- Job: make the two spines of a combat robot's welded steel frame move together.
- The spines are 30 x 50 mm steel tubes running fore and aft. Their inner faces are 116 mm apart; they span z = 12 to 62 above the floor.
- Two places: 150 mm and 495 mm ahead of the axle. At the first, 30 x 30 mm outriggers meet the spines' outer faces in line with it, centred at z = 27.
- A floor sheet lies at z = 12. At the first place, two 10 mm elastic cords cross above with their undersides at z = 42.
- Load: 5 kN sideways through an outrigger when the robot is hit.
- Two needed per robot, one robot a year.

A side hit should run straight from one outrigger to the other, so the tie has the outriggers' own outline, 30 x 30 mm, and lies in line with them. Its top is then at z = 42, where the cords can rest on it; a tie as deep as the spines would block them.

I saw it square from S355 tube with a 2 mm wall. The section is 214 mm², so 5 kN gives 23 MPa. The rest of the wall is there for twisting between the spines, for which I have no load figure, and for easy welding to their 2.5 mm walls. Length is 116 mm, face to face. It needs no holes, and the same piece serves both places.

CAD program (CadQuery, mm):

```python
"""Cross tie. Joins the spines: one in line with the outriggers, one behind the nose.

Drawn along x from x = 0, with its axis at y = z = 0; in the robot it lies across, with its axis 27 mm above the floor.
"""

import cadquery as cq

TUBE, TUBE_R = 30, 4
WALL = 2
SPINE_Y = 73
SPINE_IN = SPINE_Y - TUBE / 2

length = 2 * SPINE_IN

bore = (
    cq.Workplane("YZ")
    .rect(TUBE - 2 * WALL, TUBE - 2 * WALL)
    .extrude(length)
    .edges("|X")
    .fillet(TUBE_R - WALL)
)

result = (
    cq.Workplane("YZ")
    .rect(TUBE, TUBE)
    .extrude(length)
    .edges("|X")
    .fillet(TUBE_R)
    .cut(bore)
)
```
